A 220 V servo motor takes its power plug here. Datum: centre of the flat seat on the housing; (right, rearward), heights upward, millimetres.

- Housing: bosses 4 wide, 1.8 high, with M2 threads, at (±12.5, 0). Lead window: a slot from −7.05 to 7.05 and 0.6 to 5.4, and a lane from its right half forward to −2.8.
- Earth stud at (−2.3, −2.55): boss 6 wide, 3 high; lock washer 6 wide, 0.4 thick; hexagon 4.5 across flats, from 3.4 to 4.6; pin to 9.3.
- Three phase contacts at (−4.6, 2.7), (0, 2.7), (4.6, 2.7), pushed in from below: barrel 2 wide from 0.8 to 3.4, knurled shank 1.7 wide to 4.7, pin 1.5 wide to 8.1.
- Gasket 19.5 × 16.1, strip 1.6 wide, squeezed to 1.15.
- Plug: M2 screws at (−15.7, ±6.5) and (12.8, ±6.5); spare positions at (2.8, −2.55) and (5.8, −2.55), closed.
- Height limit 12. 15.8 A peak, IEC 60664-1, 95 °C.
- 50,000 a year.

Live parts at 95 °C call for a flame-rated, stiff plastic: PBT-GF30 V0, moulded in a plain two-plate tool.

Spacing shapes the inside. The pins leave 3.1 mm between them, and 0.9 mm ribs lengthen the path over the surface. The ribs rise to 8.4, above the phase pins, and also key the plug. Below the floor each crimp barrel has its own cell, 5 deep, in a block that fills the window's slot with 0.1 to spare.

The contacts press into 1.62 holes, 0.08 tight on their knurls, and their barrels stop against the floor. The earth stud passes through a 5.5 hole and carries no load into the plastic.

The shroud is 9.4 high, just above the earth pin. The base is 2.7 thick, with a recess 1.15 deep that sets the gasket's squeeze. Seats over the two bosses locate the socket. Threaded inserts take the plug's screws, outside the gasket.

The model, in CadQuery:

```python
"""Power socket."""

import cadquery as cq

GASKET_GAP = 1.15
RECESS_CORNER = 3
BASE_LEFT, BASE_RIGHT, BASE_DEPTH, BASE_T = -18.2, 15.6, 18.2, 2.7
INSERTS = [(x, y) for x in (-15.7, 12.8) for y in (-6.5, 6.5)]
INSERT_TOP = 3.3
POWER_RECESS, POWER_FLOOR, POWER_BLOCK_H = (19.6, 16.2), (3.4, 4.7), 1.6
WINDOW_HALF = 7.05
WINDOW_SLOT = (0.6, 5.4)
POWER_SCREWS = [(-12.5, 0), (12.5, 0)]
POWER_BOSS_D = 4
POWER_BOSS_H = 1.8
POWER_SCREW_SEAT = 3.6
POWER_SHROUD, POWER_SHROUD_H = (18.8, 13.6), 9.4
POWER_ROW, POWER_PITCH, POWER_RIB, POWER_RIB_H, BARREL_CELL = 2.7, 4.6, 0.9, 8.4, (3, 2.9)
POWER_PINS = [(POWER_PITCH * k, POWER_ROW) for k in (-1, 0, 1)]  # U, V, W
BARREL_CELLS = [(x, y + 0.35) for x, y in POWER_PINS]  # they leave the leads room to bend rearward
SHANK_HOLE_D = 1.62
EARTH_AT = (-POWER_PITCH / 2, -2.55)
EARTH_BOSS_D = 6
EARTH_BOSS_H = 3
EARTH_HEX = (4.5, 1.2)
LOCK_WASHER_T = 0.4


def at(z):
    return cq.Workplane("XY", origin=(0, 0, z))


def drafted(size, r, z0, z1, angle=1, x=0, y=0):
    """A prism with rounded corners that narrows from z0 to z1."""
    outline = cq.Sketch().rect(*size)
    if r:
        outline = outline.vertices().fillet(r)
    return cq.Workplane("XY", origin=(x, y, z0)).placeSketch(outline).extrude(z1 - z0, taper=angle)


def cones(points, z, bottom, top, height):
    cone = cq.Solid.makeCone(bottom, top, height)
    return at(z).pushPoints(points).eachpoint(lambda loc: cone.moved(loc), True)


def grown(size, by):
    return size[0] + 2 * by, size[1] + 2 * by


EARTH_SEAT = EARTH_BOSS_H + LOCK_WASHER_T
POWER_BLOCK = grown((2 * WINDOW_HALF, WINDOW_SLOT[1] - WINDOW_SLOT[0]), -0.17)

under, floor = POWER_FLOOR
inside = grown(POWER_SHROUD, -1.3)

socket = (
    drafted((BASE_RIGHT - BASE_LEFT, BASE_DEPTH), 2, 0, BASE_T, x=(BASE_RIGHT + BASE_LEFT) / 2)
    .faces(">Z").edges().chamfer(0.3)
)
socket = socket.union(cones(INSERTS, BASE_T - 1, 2.3, 2.2, INSERT_TOP - BASE_T + 1))

# Pads for the screws' heads
socket = socket.union(drafted((2 * POWER_SCREWS[1][0] + 3.9, 5.8), 1, BASE_T, POWER_SCREW_SEAT))

# Shroud for the plug; ribs part the phases from each other and from the earth pin, and key the plug
socket = socket.union(drafted(POWER_SHROUD, 1.5, BASE_T, POWER_SHROUD_H, 0.6))
socket = socket.cut(drafted(inside, 0.8, POWER_SHROUD_H, floor, 0.6))
cross, rear = POWER_ROW - 2, inside[1] / 2 + 0.4
socket = socket.union(drafted((inside[0] + 0.8, POWER_RIB), 0, floor, POWER_RIB_H, 0.6, y=cross))
for x in (-POWER_PITCH / 2, POWER_PITCH / 2):
    socket = socket.union(
        drafted((POWER_RIB, rear - cross), 0, floor, POWER_RIB_H, 0.6, x, (rear + cross) / 2)
    )

# Underneath: the gasket's recess, and a block that lines the window, with a deep cell for each crimp
socket = socket.cut(drafted(POWER_RECESS, RECESS_CORNER, 0, GASKET_GAP))
socket = socket.union(
    drafted(POWER_BLOCK, 1.4, GASKET_GAP, -POWER_BLOCK_H, 0.6, y=sum(WINDOW_SLOT) / 2)
)
for x, y in BARREL_CELLS:
    socket = socket.cut(drafted(BARREL_CELL, 1.1, -POWER_BLOCK_H, under, 0.6, x, y))
socket = socket.cut(at(under).pushPoints(POWER_PINS).circle(SHANK_HOLE_D / 2).extrude(floor - under))

# Seats for the housing's bosses, and a hole for the earth pin's hexagon
socket = socket.cut(
    cones(POWER_SCREWS, 0, POWER_BOSS_D / 2 + 0.2, POWER_BOSS_D / 2 + 0.15, POWER_BOSS_H)
)
socket = socket.copyWorkplane(at(POWER_SHROUD_H)).pushPoints(POWER_SCREWS).hole(2.3)
socket = socket.cut(
    cones(
        [EARTH_AT], GASKET_GAP,
        EARTH_BOSS_D / 2 + 0.25, EARTH_BOSS_D / 2 + 0.2, EARTH_SEAT + 0.15 - GASKET_GAP,
    )
)
socket = socket.cut(
    at(GASKET_GAP).pushPoints([EARTH_AT]).circle(0.61 * EARTH_HEX[0]).extrude(floor - GASKET_GAP)
)
# the plug's spare positions, closed below
socket = socket.cut(cones([(x, EARTH_AT[1]) for x in (2.8, 5.8)], floor - 2.4, 0.75, 0.8, 2.4))
socket = socket.copyWorkplane(at(POWER_SHROUD_H)).pushPoints(INSERTS).hole(3)

result = socket
```
